Tail bearing for the steel worm in a prosthetic finger's drive. The worm is pushed toward this end whenever the finger is loaded one way.

Requirements, with places measured along the worm's axis from the point under its wheel (the tail is negative):

- The aluminium housing has a 5.0 mm hole through its end wall, from -7.5 to -5. Inside the wall the bore is 7.3 mm.
- The worm's journal is 2.46 mm across and ends flush with the wall's outside.
- The worm's shoulder, 4.6 mm across, stands at -4.16 and needs 0.04 mm of float.
- Axial load is 220 N running at up to 270 rpm, and 550 N at standstill.
- The part goes in through the 7.3 mm bore and must not work loose.
- Greased once, at assembly.
- Quantity: 1,200 a year.

The thrust points out through the end wall, so the flange belongs on the inside, where the load seats it harder. A bush flanged outside would be pushed off.

I turn it in one piece from phosphor bronze, for a greased steel journal. The flange is 0.8 mm thick, which brings its face to -4.2 and leaves the 0.04 of float. At 7.1 mm across it passes down the bore with 0.1 to spare all round. The worm's shoulder bears on a ring from 2.5 to 4.6 mm, 11.7 mm²: about 19 MPa running and 47 at standstill, low enough for this bronze.

The barrel is 2.5 mm long, as thick as the wall, and 5.03 mm across, which gives a press fit of 0.03. A 0.3 mm chamfer starts it in the hole. The bore is 2.5 mm, 0.04 over the journal.

The part in OpenSCAD (millimetres):

```openscad
// Thrust bush. z = 0 is the inside face of the end wall, at -5 in the brief, and z points out toward the tail.

$fn = 96;

TIGHT = 0.03;
LEAD_IN = 0.3;
JOURNAL_D = 2.5;
THRUST_D = 5;
THRUST_FLANGE_D = 7.1;
THRUST_FLANGE_T = 0.8;
TAIL_X = -7.5;
CAVITY_X = -5;

THRUST_R = (THRUST_D + TIGHT) / 2;
THRUST_L = CAVITY_X - TAIL_X;

// A profile of (radius, place along the axis), revolved.
THRUST_BUSH = [
    [JOURNAL_D / 2, THRUST_L],
    [THRUST_R - LEAD_IN, THRUST_L],
    [THRUST_R, THRUST_L - LEAD_IN],
    [THRUST_R, 0],
    [THRUST_FLANGE_D / 2, 0],
    [THRUST_FLANGE_D / 2, -THRUST_FLANGE_T],
    [JOURNAL_D / 2, -THRUST_FLANGE_T]
];

rotate_extrude()
    polygon(THRUST_BUSH);
```
